A manipulator's wrist head is split on its middle plane, and this is the far half; from the centre of the forearm tube's end, the tilt axis crosses 45 mm ahead and 33 mm below, and a 6 mm pulley pin 17 mm ahead and 10.5 mm below. On the tilt axis the half holds a 10 mm bush, 3 mm long, from 18 mm depth, loaded with about 0.8 kN by a 6 mm journal that bears on 2.5 mm of its length, and houses a 36 mm bevel gear to 10 mm depth and a drum of 32 mm over its 2 mm ropes to 17.8 mm; on the pin run 21.4 mm pulleys to 17 mm depth. A 17 mm nose, on a yoke of the same thickness that sweeps a 22 mm radius about the tilt axis, swings in the middle plane from 125° below the forearm's line to 45° above it and must be stopped there under 14 Nm, a 5 mm neck plate closes the tube's end, and 160 are needed a year.

Everything inside goes in from the middle plane, so the half is a pocket with its open side there. I mill it from 6061-T6 and anodise it.

The pocket's walls also keep the ropes on. They stand 0.6 mm outside the pulleys' rims and the rope on the drum, much less than a 2 mm rope. A wider step, 37 mm across and 10.4 deep, takes the gear. The widest, 44.4 mm across and 9 deep, takes the yoke, and leaves 1.8 mm of outer wall.

The outside follows a 24 mm radius about the tilt axis and is 22 mm deep, with its outer edge rounded 10 mm. The bush's hole leaves a 1 mm floor. At 0.8 kN on 2.5 mm of length, the bush's 6 mm bore sees about 53 MPa.

An 18 mm wide slot, half in each shell, lets the nose swing. Its rounded ends meet the nose and are the tilt stops. The pulley pin presses into a blind 6 mm hole, with a 3 mm hole behind it to drive it out. An M3 thread closes the halves, and an M4 thread and a 3 mm dowel hole fix the neck.

CAD program (CadQuery, mm):

```python
"""Far wrist shell."""

import math
import cadquery as cq

WRIST = (45, -33)
WRIST_R = 24
WRIST_HALF = 22
WRIST_EDGE = 10
NECK_T = 5
CRANK = 38
CRANK_PIN, CRANK_PIN_D, CRANK_PULLEY_R, SHELL_SCREW = (17, -10.5), 6, 10, (40, -8)
CRANK_LANES = (11.6, 15.2)
WRIST_ROOM = 18
WRIST_ROOM_D = 32.8
CRANK_BEARING_W = 3.6
NECK_SCREW, NECK_DOWEL = (6, 8), (13.5, 8)  # across, up
TILT_FROM = -125
TILT_TO = 45
TILT_SLOT = 18
PITCHES = {2.5: 0.45, 3: 0.5, 4: 0.7, 5: 0.8, 6: 1, 8: 1.25}


def polar(r, angle, about=(0, 0)):
    return about[0] + r * math.cos(math.radians(angle)), about[1] + r * math.sin(math.radians(angle))


def bearing_of(a, b):
    """The direction from point a to point b."""
    return math.degrees(math.atan2(b[1] - a[1], b[0] - a[0]))


def turned(points, origin, normal):
    """A half section (radius, height) revolved about the normal at the origin."""
    tool = cq.Workplane("XZ").polyline(points).close().revolve(360, (0, 0, 0), (0, 1, 0))
    return cq.Workplane(obj=tool.val().moved(cq.Location(cq.Plane(origin=origin, normal=normal))))


def hole(origin, normal, d, depth, sink=0, counterbore=None):
    """The tool for a hole down from the origin: with a 90 degree sink of that diameter or a counterbore (d, depth)."""
    mouth = [(sink / 2, 0), (d / 2, (d - sink) / 2)] if sink else [(d / 2, 0)]
    if counterbore:
        mouth = [(counterbore[0] / 2, 0), (counterbore[0] / 2, -counterbore[1]), (d / 2, -counterbore[1])]
    return turned([(0, 0), *mouth, (d / 2, -depth), (0, -depth)], origin, normal)


def tapped(origin, normal, d, length):
    """The tool for a blind thread, drilled 1.6 pitches deeper."""
    core, depth = (d - PITCHES[d]) / 2, length + 1.6 * PITCHES[d]
    points = [(0, 0), (d / 2, 0), (d / 2, -length), (core, -length), (core, -depth), (0, -depth - 0.6 * core)]
    return turned(points, origin, normal)


SLOT_ENDS = (TILT_FROM + 1.1, TILT_TO - 1.1)


def wrist_blank():
    top, low = polar(WRIST_R, 90 - CRANK, WRIST), polar(WRIST_R, 200, WRIST)
    knee = (top[0] - (20 - top[1]) / math.tan(math.radians(CRANK)), 20)
    waist = polar(17.5, 110, low)
    return (
        cq.Workplane("XY")
        .polyline([low, waist, (-6, -16), (-6, 20), knee, top])
        .threePointArc(polar(WRIST_R, -60, WRIST), low)
        .close()
        .extrude(WRIST_HALF)
        .edges(cq.selectors.NearestToPointSelector((*knee, WRIST_HALF / 2)))
        .fillet(12)
        .edges(cq.selectors.NearestToPointSelector((*waist, WRIST_HALF / 2)))
        .fillet(14)
        .edges(">Z")
        .filter(lambda e: e.Center().x > -5)
        .fillet(WRIST_EDGE)
    )


def wrist_shell():
    """Half a wrist head, with X along the forearm from the tube's end and Z across."""
    pulley, drum = CRANK_PULLEY_R + 1.3, WRIST_ROOM_D / 2 + 0.2  # these walls keep the ropes on
    over = bearing_of(CRANK_PIN, WRIST) + 90 + math.degrees(math.asin((drum - pulley) / math.dist(CRANK_PIN, WRIST)))
    way = (
        cq.Sketch()
        .push([CRANK_PIN])
        .circle(pulley)
        .reset()
        .push([WRIST])
        .circle(drum)
        .reset()
        .polygon([
            (0, -13), (23, -13), (26.5, -29), polar(drum, 200, WRIST), polar(drum, over, WRIST),
            polar(pulley, over, CRANK_PIN), (CRANK_PIN[0], 2.5), (0, 2.5), (0, -13),
        ])
        .clean()
    )
    lug = (
        cq.Workplane("XY")
        .polyline([(0, 12), (22, 12), (22, 18), (18, 23), (0, 23)])
        .close()
        .extrude(9)
        .edges(cq.selectors.NearestToPointSelector((22, 18, 4.5)))
        .fillet(1)
        .edges(cq.selectors.NearestToPointSelector((18, 23, 4.5)))
        .fillet(2)
    )
    part = wrist_blank().union(lug)
    part = part.cut(cq.Workplane("YZ", origin=(NECK_T, 0, 0)).rect(100, 100).extrude(-20))
    part = part.cut(cq.Workplane("XY").placeSketch(way).extrude(CRANK_LANES[1] + CRANK_BEARING_W / 2 + 0.05))
    part = part.cut(hole((*WRIST, 0), (0, 0, -1), WRIST_ROOM_D, WRIST_ROOM, counterbore=(37, 10.4)))

    fan = [polar(40, SLOT_ENDS[0] + (SLOT_ENDS[1] - SLOT_ENDS[0]) * k / 4, WRIST) for k in range(5)]
    slot = (
        cq.Workplane("XY")
        .polyline([WRIST, *fan])
        .close()
        .extrude(TILT_SLOT / 2)
        .moveTo(*WRIST)
        .circle(22.2)
        .extrude(TILT_SLOT / 2)
    )
    part = part.cut(slot)
    for a in SLOT_ENDS:  # the slot's ends stop the tilt
        part = part.cut(hole((*polar(30, a, WRIST), 0), (*polar(1, a), 0), TILT_SLOT - 0.02, 12))

    part = part.cut(hole((*WRIST, WRIST_ROOM), (0, 0, -1), 10, 3, sink=10.6))
    # the pulleys' pin, and a hole to drive it out by
    part = part.cut(hole((*CRANK_PIN, 0), (0, 0, -1), 3, WRIST_HALF, counterbore=(CRANK_PIN_D, 20.7)))
    part = part.cut(tapped((NECK_T, NECK_SCREW[1], NECK_SCREW[0]), (-1, 0, 0), 4, 8.5))
    return part.cut(hole((NECK_T, NECK_DOWEL[1], NECK_DOWEL[0]), (-1, 0, 0), 3, 3.5))


result = wrist_shell().mirror("XY").cut(tapped((*SHELL_SCREW, 0), (0, 0, 1), 3, 10.5))
```
